A linear axis needs a fixed end stop at each end of its travel, 400 a year in all.

The stop stands on a flat steel beam top with two M10 threads, 12 mm deep and 40 mm apart across the travel. From the midpoint between them there are at least 12 mm to the beam's end, 32 mm sideways to one milled groove and 42.5 mm to another. Overhanging tooling sweeps past 53 mm above the beam.

The carriage's flat end face spans 33 to 53 mm above the beam. In normal use a stalled drive may push it against the bare stop with 2,100 N. The customer later adds a rubber bumper, 20 mm across with an M6 stud; an overrun then peaks at 14 kN. The hall is dry.

Tipping decides this part. In an overrun, 14 kN at 41.5 mm, mid-contact, tries to roll the block over its back edge, and the screws, in the middle of a 20 mm thickness, hold it with a 9.5 mm lever. That is 31 kN on each; an M10 screw of class 12.9 yields at 64. With 12 mm to the beam's end, the block can't be much thicker.

It is milled from C45 flat bar, 20 x 60 x 50, and zinc-plated. The 50 mm height stays 3 mm under the tooling and meets the carriage's end over 17 mm.

The counterbores are 22 mm deep. This leaves 28 mm under the heads, so a stock 40 mm screw fills all 12 mm of thread. Between them 22.5 mm of steel takes the push; beside them only 1.25 mm remains.

The bumper's M6 hole is 36 mm up, which backs the whole rubber. The carriage covers only 13 of its 20 mm, so the squeeze needs a test.

CAD program (build123d, mm):

```python
"""Stop block. The carriage plate meets its upper third; the cross hole takes a bumper's stud. Origin: middle of its base."""

from build123d import *

EDGE = 0.5
STOP_T, STOP_W, STOP_H = 20, 60, 50
STOP_PITCH = 40
STOP_HOLE_D = 11
STOP_CBORE_D = 17.5
STOP_CBORE_H = 22
BUMPER_M, BUMPER_Z = 6, 36  # the carriage's end covers this hole and two thirds of a 20 mm bumper
UPWARD = (Align.CENTER, Align.CENTER, Align.MIN)

with BuildPart() as stop:
    Box(STOP_T, STOP_W, STOP_H, align=UPWARD)
    chamfer(stop.edges().filter_by(Axis.X).group_by(Axis.Z)[-1], EDGE)
    chamfer(stop.faces().filter_by(Axis.X).edges(), EDGE)
    with Locations((0, 0, STOP_H)):
        with GridLocations(0, STOP_PITCH, 1, 2):
            CounterBoreHole(STOP_HOLE_D / 2, STOP_CBORE_D / 2, STOP_CBORE_H)
    with Locations(Plane.YZ):
        with Locations((0, BUMPER_Z)):
            Hole(BUMPER_M / 2)

result = stop.part
```
